Six screwed feet level a 705 kg machine platform. Each foot's M16 stem needs a thread in the platform's side tube.
- The tube is steel, 50 wide and 100 high, with a 4 mm wall. Its lower wall has a hole of 24; its upper wall is closed. At the four corner feet the tube's welded mitre passes 17.7 from the hole's centre.
- The foot pushes up with as much as 5 kN, when the platform rests on few feet and the robot on it swings.
- A locknut, 24 across flats, is tightened from below against this piece.
- The stem must be free to rise inside the tube.
- The piece is fitted for good, before painting.
- 600 a year.

Two turns of thread are all that the 4 mm wall could give an M16 stem. This sleeve gives 30 mm, nearly two diameters, and is open at the top so that the stem can rise.

A collar of 34, 4 thick, stays below the wall and carries the push. Inside its chamfer it bears on about 400 mm², so 5 kN makes about 12 MPa. It also gives the locknut a flat face. The shank is 23.8, so it drops into the hole of 24 and stands square while the collar is welded. At the four corners the mitre's seam runs only 0.7 outside the collar, so it must be ground flush there before the sleeve goes in.

It is turned from S235 bar, because it is round throughout and must weld to the tube.

The part in OpenSCAD (millimetres):

```openscad
// Foot sleeve.

$fn = 96;

LEAD = 0.5;

STEM_D = 16;
SLEEVE_D = 24;
SLEEVE_COLLAR = 4;
SLEEVE_COLLAR_D = 34;
SLEEVE_THREAD = [-4, 26];


// A cylinder from z0 to z1 with a chamfer on its top edge, and on its bottom edge if wanted.
module chamfered(d, z0, z1, bottom = true) {
    r = d / 2;
    low = bottom ? LEAD : 0;
    rotate_extrude()
        polygon([
            [0, z0], [r - low, z0], [r, z0 + low],
            [r, z1 - LEAD], [r - LEAD, z1], [0, z1]
        ]);
}

// The bore from z0 to z1, with a chamfer at both mouths.
module bore(d, z0, z1, eps = 0.01) {
    r = d / 2;
    rotate_extrude()
        polygon([
            [0, z0 - eps], [r + LEAD + eps, z0 - eps], [r, z0 + LEAD],
            [r, z1 - LEAD], [r + LEAD + eps, z1 + eps], [0, z1 + eps]
        ]);
}

module foot_sleeve() {
    difference() {
        union() {
            chamfered(SLEEVE_COLLAR_D, -SLEEVE_COLLAR, 0);
            chamfered(SLEEVE_D - 0.2, -SLEEVE_COLLAR / 2, SLEEVE_THREAD[1], bottom = false);
        }
        bore(STEM_D, SLEEVE_THREAD[0], SLEEVE_THREAD[1]);
    }
}

foot_sleeve();
```
